- The underside of a drone's motor housing: it clamps the arm from below and covers the space under the motor.
- Origin where the motor's axis crosses the arm's axis; x points outward.
- The upper half meets it level with the arm's axis. M2.5 screws come down through that half at x = -64 and -43, y = ±11, and at x = ±22.5, y = ±15.8 mm. They must find a thread here that can be renewed.
- Arm: 16 mm tube, ending at x = -33.5, with a 3.1 mm hole in its underside at x = -54.
- The motor's plate has its underside 4 mm above the axis. Leads and shaft end need 5 mm below it.
- Leads must be held up under the motor, and rain must drain.
- Thrust levers the two halves apart with up to 35 N.
- -10 to 45 °C; 18,000 a year.

A thread that can be renewed means steel nuts, not threads in plastic. Eight hexagon pockets in the underside hold M2.5 nuts against turning, so one key does the job from above. The nuts under the motor lie flush.

The shell is injection moulded in PA6-GF30. The core enters from the joint face and forms the half bore and the room; the cavity forms the pockets and the floor's windows. The frame's walls have 1 degree of draft.

The floor is 1.5 mm thick, with its inner face 2 mm below the axis. That leaves 6 mm under the motor's plate. Six triangular windows drain it, while the lattice between them holds the leads up. Toward both ends of the frame the floor stops short and leaves it open.

The neck stands back 0.3 mm from the joint plane, so the screws clamp the tube. A 3 mm peg enters the tube's hole and stops it turning or sliding. Two small bumper teeth stand at the outer end.

CAD program (build123d, mm):

```python
"""Mount lower shell. Drawn on its joint face and fitted upside down: lattice floor, nut pockets and two bumper teeth."""

from math import radians, tan
from build123d import *

DRAFT = 1
CORNER_R = 1.2  # the default in window(); every call here gives its own radius
M25_CLEAR = 2.9
M25_NUT = (5, 2)
NUT_PLAY = 0.2
TUBE_D = 16
SEAT_PLAY = 0.1  # the tube slips into its seat, and the neck screws draw the seat shut
SEAT_D = TUBE_D + SEAT_PLAY
MOUNT_OUTLINE = ((-37, 11), (-30, 20.5), (28, 20.5), (38, 9))
MOUNT_OPENING = ((-34.5, 10), (-28.5, 18), (26.8, 18), (35.2, 8.2))
MOUNT_TOP, MOUNT_BOTTOM, MOUNT_CORNER_R = 5.5, 3.5, 2.5
SHOULDER_H, SHOULDER_W = 9.8, 6
NECK_D, NECK_END = 20, -68
NECK_GAP, NECK_GAP_END = 0.3, -27  # the shells first meet at the motor screws, so that all four neck screws squeeze the tube
NECK_BAND_D, NECK_BAND_L = 21, 2.5
SPINE_W, SPINE_Z, SPINE_END = 7, 10.6, -45
NECK_FLAT, NECK_FLAT_Z = (-58, -50), 9.4
PEG_X, PEG_D, PEG_TIP_Z = -54, 3, 6.6  # a peg in each shell enters the tube, and sets the motor's radius and tilt
NECK_SCREW_X, NECK_SCREW_Y = (-64, -43), 11
NECK_FLANGE_W = 24.4
NECK_FLANGE_H = 2.8
NECK_NUT_Z = 3.5
NUT_BOSS_D = 7.4
TOOTH = ((27, MOUNT_BOTTOM), (30.5, 7.5), (33, 7.5), (34.8, MOUNT_BOTTOM))
FLOOR_T, FLOOR_END = 1.5, ((17, 0), (26, 13), (26, 19))
FLOOR_WINDOWS = (((-6, 1.4), (6, 1.4), (0, 10.6)), ((4.5, 13), (11, 3), (17.5, 13)), ((-4.5, 13), (-17.5, 13), (-11, 3)))
MOTOR_SCREW_X, MOTOR_SCREW_Y, MOTOR_BOSS_D = 22.5, 15.8, 7.6
ON_BASE = (Align.CENTER, Align.CENTER, Align.MIN)
SLOPE = tan(radians(DRAFT))


def corners(x, y):
    return [(x, y), (-x, y), (-x, -y), (x, -y)]


def both_sides(half):
    """A closed outline from its half on +y, given from -x to +x."""
    return [(x, -y) for x, y in half] + list(reversed(half))


def all_round(quarter):
    """A closed outline from its first quarter, given from the x axis to the y axis."""
    half = [*quarter, *((-x, y) for x, y in reversed(quarter) if x)]
    return half + [(-x, -y) for x, y in half if y]


def mirrored(points, sx, sy):
    """The same outline in another quarter, still anticlockwise."""
    return [(sx * x, sy * y) for x, y in points][:: sx * sy]


def window(points, radius=CORNER_R):
    with BuildSketch(mode=Mode.PRIVATE) as sketch:
        Polygon(*points, align=None)
        fillet(sketch.vertices(), radius)
    return sketch.sketch


def drafted(sketch, plane, height, angle=DRAFT, both=False):
    """A sketch extruded from a plane, its sides leaning in by the angle; with both, to each side of a parting line."""
    solids = []
    for region in sketch.faces():
        with BuildPart(mode=Mode.PRIVATE) as prism:
            extrude(region, amount=height, dir=(0, 0, 1))
            draft([face for face in prism.faces() if face.bounding_box().size.Z > height / 2], Plane.XY, angle)
            if both:
                mirror(about=Plane.XY)
        solids.append(prism.solid().moved(plane.location))
    return solids


def discs(points, diameter):
    with BuildSketch(mode=Mode.PRIVATE) as sketch:
        with Locations(*points):
            Circle(diameter / 2)
    return sketch.sketch


def nut_pockets(points, nut, rotation=0):
    with BuildSketch(mode=Mode.PRIVATE) as sketch:
        with Locations(*points):
            RegularPolygon((nut[0] + NUT_PLAY) / 2, 6, major_radius=False, rotation=rotation)
    return sketch.sketch


NECK_POINTS = [(x, side * NECK_SCREW_Y) for x in NECK_SCREW_X for side in (1, -1)]
MOTOR_POINTS = corners(MOTOR_SCREW_X, MOTOR_SCREW_Y)


def mount_room():
    """The opening in a mount shell, drafted for a core that enters from the joint face."""
    return drafted(window(both_sides(MOUNT_OPENING), 1), Plane.XY, SHOULDER_H + 1)[0]


def mount_seat():
    """The half bore for the tube, and the gap that lets the neck screws squeeze it."""
    with BuildPart(mode=Mode.PRIVATE) as seat:
        with BuildSketch(Plane.YZ.offset(NECK_END - 1)):
            Circle(SEAT_D / 2)
        extrude(amount=MOUNT_OPENING[0][0] + 2 - NECK_END)
        with Locations((NECK_GAP_END, 0, 0)):
            Box(NECK_GAP_END + 1 - NECK_END, 2 * MOUNT_OUTLINE[1][1] + 2, 2 * NECK_GAP, align=(Align.MAX, Align.CENTER, Align.CENTER))
    return seat.part


def mount_peg():
    """It hangs from the crown of the half bore, with a lead-in."""
    with BuildPart(mode=Mode.PRIVATE) as peg:
        with Locations((PEG_X, 0, PEG_TIP_Z)):
            Cylinder(PEG_D / 2, NECK_FLAT_Z - 0.5 - PEG_TIP_Z, align=ON_BASE)
        chamfer(peg.edges().sort_by(Axis.Z)[0], 0.3)
    return peg.part


def mount_blank(side_h, skyline, boss_d, boss_h):
    """What both shells share, still solid and standing on their joint face: frame, shoulder, and the half neck with its band, notched spine and bosses."""
    half, high = MOUNT_OUTLINE[1][1] + 1, NECK_D
    with BuildPart(mode=Mode.PRIVATE) as shell:
        add(drafted(window(both_sides(MOUNT_OUTLINE), MOUNT_CORNER_R), Plane.XY, SHOULDER_H))
        with BuildSketch(Plane.YZ):
            Polygon((half, side_h), (half, high), (SHOULDER_W, high), (SHOULDER_W, SHOULDER_H), (MOUNT_OPENING[1][1] - 1, side_h), align=None)
            mirror(about=Plane.YZ)
        extrude(amount=-NECK_END, both=True, mode=Mode.SUBTRACT)
        with BuildSketch():
            band = NECK_END + NECK_BAND_L
            neck = [(NECK_END, NECK_BAND_D / 2), (band, NECK_BAND_D / 2), (band + 0.5, NECK_D / 2), (NECK_SCREW_X[1], NECK_D / 2), (MOUNT_OPENING[0][0] + 1, SHOULDER_H - 0.1)]
            Polygon((NECK_END, 0), (neck[-1][0], 0), *reversed(neck), align=None)
        revolve(axis=Axis.X, revolution_arc=180)
        with BuildSketch(mode=Mode.PRIVATE) as spine:
            Polygon(*both_sides([(NECK_END + 1, SPINE_W / 2), (SPINE_END, SPINE_W / 2)]), align=None)
        add(drafted(spine.sketch, Plane.XY.offset(SEAT_D / 2), SPINE_Z - SEAT_D / 2, 10 * DRAFT))
        with BuildSketch(mode=Mode.PRIVATE) as flange:
            with Locations((sum(NECK_SCREW_X) / 2, 0)):
                Rectangle(NECK_SCREW_X[1] - NECK_SCREW_X[0], NECK_FLANGE_W)
        add(drafted(flange.sketch, Plane.XY, NECK_FLANGE_H))
        add(drafted(discs(NECK_POINTS, boss_d), Plane.XY, boss_h))
        with BuildSketch(Plane.XZ):
            flat_from, flat_to = NECK_FLAT
            Polygon((NECK_END - 1, -1), (NECK_END, -1), (NECK_END + high * SLOPE * 2, high), (NECK_END - 1, high), align=None)
            Polygon((flat_from, NECK_FLAT_Z), (flat_to, NECK_FLAT_Z), (flat_to + 1, high), (flat_from - 1, high), align=None)
            Polygon(*skyline, (skyline[-1][0], high), (skyline[0][0], high), align=None)
        extrude(amount=half, both=True, mode=Mode.SUBTRACT)
    return shell.part


def lower_shell_blank():
    nose = MOUNT_OUTLINE[-1][0]
    skyline = [(MOUNT_OPENING[0][0] + 1, SHOULDER_H + 1), (MOUNT_OPENING[1][0] + 2.5, MOUNT_BOTTOM), *TOOTH, (nose + 1, MOUNT_BOTTOM - 1)]
    return mount_blank(MOUNT_TOP, skyline, NUT_BOSS_D, NECK_NUT_Z + M25_NUT[1])


with BuildPart() as shell:
    add(lower_shell_blank())
    add([mount_room(), mount_seat()], mode=Mode.SUBTRACT)
    add(mount_peg())
    with BuildSketch(Plane.XY.offset(MOUNT_BOTTOM)):
        Polygon(*all_round(FLOOR_END), align=None)
        for points in FLOOR_WINDOWS:
            for sy in (1, -1):
                add(window(mirrored(points, 1, sy), 0.6), mode=Mode.SUBTRACT)
    extrude(amount=-FLOOR_T)
    add(drafted(discs(MOTOR_POINTS, MOTOR_BOSS_D), Plane.XY, MOUNT_BOTTOM, -DRAFT))
    for points, level in ((MOTOR_POINTS, MOUNT_BOTTOM - M25_NUT[1]), (NECK_POINTS, NECK_NUT_Z)):
        add(drafted(nut_pockets(points, M25_NUT), Plane.XY.offset(level), SHOULDER_H, -DRAFT), mode=Mode.SUBTRACT)
    with Locations(*NECK_POINTS, *MOTOR_POINTS):
        Cylinder(M25_CLEAR / 2, 2 * NECK_D, mode=Mode.SUBTRACT)

result = shell.part
```
